Wiping cloth runs between two rollers in a unit that cleans flux off a printing mask. At one end, each roller turns on a removable pin, which is the part wanted here.

Distances are from the outer face of the cheek plate that holds the pin:

- The cheek is aluminium, 10 mm thick. Its hole can be made to suit.
- The roller's end face lies at 25 mm. Its bore is 8.03 mm wide and 16 mm deep.
- With the pin out, the 15 mm between cheek and roller must be empty, because the roller slides that way to leave its other journal.
- A spring pushes one of the rollers against its pin with about 34 N.
- If the cloth jams, the drive's pull puts 200 N on the pin.
- Operators remove it every shift, by hand.
- Flux and alcohol get on it.
- 40 are needed a year.

To come out by hand and still locate the roller, the pin is a thumb screw with a journal at its tip. It is turned from 304 bar, which resists flux and alcohol without a coating that could wear off.

The 20 mm head seats on the cheek and so sets the depth. A shoulder 25 mm below it meets the roller's end and takes the spring's 34 N. Beyond that, an 8 mm journal reaches 10 mm into the bore with 0.03 mm of play. Its 0.5 mm chamfer finds the hole.

On a smooth head, fingers slip when it is wet with flux and alcohol, so the rim has a knurl of 1 mm pitch, 0.4 mm deep. It is a straight knurl: its grooves lie across the way the fingers turn, and flux brushes out along them. A 0.5 mm chamfer under the head keeps the knurl's sharp ends off the cheek.

The thread is M12 × 1. Its fine pitch leaves an 11 mm core in the cheek, so the 10.6 mm neck passes through and still gives the roller a shoulder 1.3 mm wide.

The neck is most stressed at the cheek's inner face, 20 mm from the middle of the journal: 200 N × 20 mm / 117 mm³ = 34 MPa, far below 304's yield point.

The model, in FreeCAD:

```python
"""Roller pin."""

import FreeCAD as App
import Part
from FreeCAD import Vector

WAFER_D = 300
LEAD_IN = 0.5
GEAR_SHAFT_D = 8
CLEANER_W = 340
CHEEK_T = 10
CLOTH_W = WAFER_D + 10
ROLLER_PIN = (12, 1)


def turned(profile):
    """A profile of (radius, z), revolved about z."""
    points = [Vector(r, 0, z) for r, z in profile]
    section = Part.Face(Part.makePolygon(points + points[:1]))
    return section.revolve(Vector(0, 0, 0), Vector(0, 0, 1), 360)


def stud(d, length, pitch):
    """Profile of a threaded end under a shoulder at z = 0, from the axis on: chamfer, thread and relief."""
    root, relief = d / 2 - 0.7 * pitch, max(2 * pitch, 1.4)
    return [(0, -length), (root, -length), (d / 2, 0.7 * pitch - length), (d / 2, -relief), (root, -relief), (root, 0)]


def knurled(solid, d, grooves):
    """Cuts a straight knurl, 0.4 deep, into the rim of the diameter d; what is thinner stays whole."""
    points = [App.Rotation(Vector(0, 0, 1), 180 * k / grooves).multVec(Vector(d / 2 + (0.1, -0.4)[k % 2], 0, -50)) for k in range(2 * grooves)]
    star = Part.Face(Part.makePolygon(points + points[:1])).extrude(Vector(0, 0, 100))
    return solid.common(star).Solids[0]


(d, pitch), tip, shoulder = ROLLER_PIN, GEAR_SHAFT_D / 2, -CHEEK_T - (CLEANER_W - CLOTH_W) / 2
piece = turned([(0, shoulder - 10), (tip - LEAD_IN, shoulder - 10), (tip, shoulder - 10 + LEAD_IN), (tip, shoulder), (d / 2 - 0.7 * pitch, shoulder),
                *stud(d, CHEEK_T, pitch)[1:], (10 - LEAD_IN, 0), (10, LEAD_IN), (10, 9), (9, 10), (0, 10)])
piece = knurled(piece, 20, 63)  # 1 mm pitch, for wet fingers

result = piece
Part.show(result)
```
